- What the lock edge of a cabinet door closes against: it carries a foam seal in front and gives the lock's tongue something to pull on behind.
- Datum: depth inward from the shut door's outer face; distance from the door's middle toward its lock edge; height from the ground.
- Cabinet skin: inner face 1.5 deep. Its door opening ends at 338 and runs from height 219 to 727. The cabinet floor is at height 170.
- Door rim: ends 16.5 deep, centred at 334.
- Seal: 10 wide, 3 thick, to be squeezed by a third.
- Lock tongue: front face 21.5 deep, tip at 338; the last 5.5 mm before the tip slope back as a ramp. It needs at least 10 mm of overlap.
- Load: 100 N push on the door's lock edge.
- Dry side of the cabinet, painted. 200 a year.

Seal and tongue need a strip facing the door, held 20 mm behind the skin. That is the shape of an angle: one leg stands on the skin, the other faces the door. Stock 20 × 20 × 3 mm angle gives both depths directly. The facing leg's back is 21.5 mm deep, where the tongue runs. Its front is 18.5 mm deep, so the 3 mm seal stands at 15.5 and the rim squeezes it by 1 mm.

The upright leg is welded 3 mm beyond the opening's edge. From there the facing leg reaches to 324, which gives the tongue 14 mm of overlap: 8.5 mm on its flat face and 5.5 mm on its ramp.

A push of 100 N acts about 7 mm from the upright leg. Even on only 20 mm of length that is 23 MPa.

The bar is 630 mm long, though the opening is only 508 mm high. It stands on the floor, where it is welded, and runs 73 mm past the opening's top, so it also stiffens the cut edge of the skin. It is sawn to length and needs no holes.

CAD program (CadQuery, mm):

```python
"""Door stop, drawn lying: x is up, from the bar's middle; y points to the door's middle and z out to the skin, both from the heel."""

import cadquery as cq

ANGLE_T = 3
STOP_ANGLE = 20
STOP_L = 630


def angle_bar(leg, wall, length):
    """A stock angle along x, its heel on the axis and its legs toward +y and +z."""
    return (
        cq.Workplane("YZ", origin=(-length / 2, 0, 0))
        .polyline([(0, 0), (leg, 0), (leg, wall), (wall, wall), (wall, leg), (0, leg)])
        .close()
        .extrude(length)
    )


result = angle_bar(STOP_ANGLE, ANGLE_T, STOP_L)
```
